Between a robot's gripper adapter and the plate that carries its suction cups, one part has to bridge 54 mm. The adapter above has a centring recess, 30 mm across and 4 mm deep, and four M5 threads 12 mm deep on a 58 mm circle, the first at 15°. The plate below is 8 mm thick and has four 5.5 mm holes at ±9 and ±11 mm from the axis, for screws from underneath. With a 6 kg carton held out sideways the joint sees 20 N m, and 40 N m when the arm brakes hard. The screws above must be reachable with the adapter already on the robot. It works indoors, 1,000 are made a year, and every gram counts against the payload.

A round part with a flange at one end is quickest to turn from bar. I choose 6061-T6 aluminium, anodised, to save payload.

The top flange is 70 mm across and 6 mm thick, with 5.5 mm holes on the 58 mm circle. Below it the post narrows to 44 mm, which leaves nearly 3 mm between post and screw heads, so a key reaches them from below. A 3 mm spigot centres the part in the 30 mm recess and can't touch its floor.

The lower end has four M5 threads, 10 mm deep. Strength doesn't set the diameter: 40 N m bends a 44 mm bar with about 5 MPa. The wide foot helps the screws, since the plate tips about its edge and the most loaded screw then sees about 600 N. I leave the post solid; boring it would save some weight but add an operation.

The model, in CadQuery:

```python
"""Gripper post. z points up from the robot's wrist centre, so the face that meets the adapter lies at z = -142.
Angles count anticlockwise from x, as seen from below."""

import math
import cadquery as cq

LEAD_IN = 0.5
PLAY = 0.04  # off the diameter of a spigot
PITCH = 0.8  # M5
CLEAR = 5.5
DRILL_RUN_ON = 2.5  # pitches of plain hole under a blind thread

ADAPTER_Z = -142
POST_D, POST_FLANGE, POST_Z = 44, (70, 6), -196
ADAPTER_SEAT_D = 30
ADAPTER_THREADS_CIRCLE = 58
THREAD_D, THREAD_DEPTH = 5, 10


def under(z):
    return cq.Workplane(cq.Plane(origin=(0, 0, z), xDir=(1, 0, 0), normal=(0, 0, -1)))


def turned(profile):
    """The body that a profile of radius and height sweeps about z."""
    return cq.Workplane("XZ").polyline(profile).close().revolve(360, (0, 0), (0, 1))


def post_profile():
    r, pilot, (flange, thick), end = POST_D / 2, (ADAPTER_SEAT_D - PLAY) / 2, POST_FLANGE, ADAPTER_Z + 3
    return [(0, end), (pilot - LEAD_IN, end), (pilot, end - LEAD_IN), (pilot, ADAPTER_Z), (flange / 2, ADAPTER_Z), (flange / 2, ADAPTER_Z - thick),
            (r, ADAPTER_Z - thick), (r, POST_Z), (0, POST_Z)]


def thread_profile():
    r, core = THREAD_D / 2, round(THREAD_D - PITCH + 0.01, 1) / 2
    deep = THREAD_DEPTH + DRILL_RUN_ON * PITCH
    point = core / math.tan(math.radians(70))
    return [(0, 0), (r, 0), (r, -THREAD_DEPTH), (core, -THREAD_DEPTH), (core, -deep), (0, -deep - point)]


post_holes = (
    under(ADAPTER_Z - POST_FLANGE[1])
    .polarArray(ADAPTER_THREADS_CIRCLE / 2, 15, 360, 4)
    .circle(CLEAR / 2)
    .extrude(-POST_FLANGE[1])
)

thread = turned(thread_profile()).val()
post_threads = under(POST_Z).rarray(18, 22, 2, 2).eachpoint(lambda loc: thread.moved(loc), useLocalCoordinates=True)

result = turned(post_profile()).cut(post_holes).cut(post_threads)
```
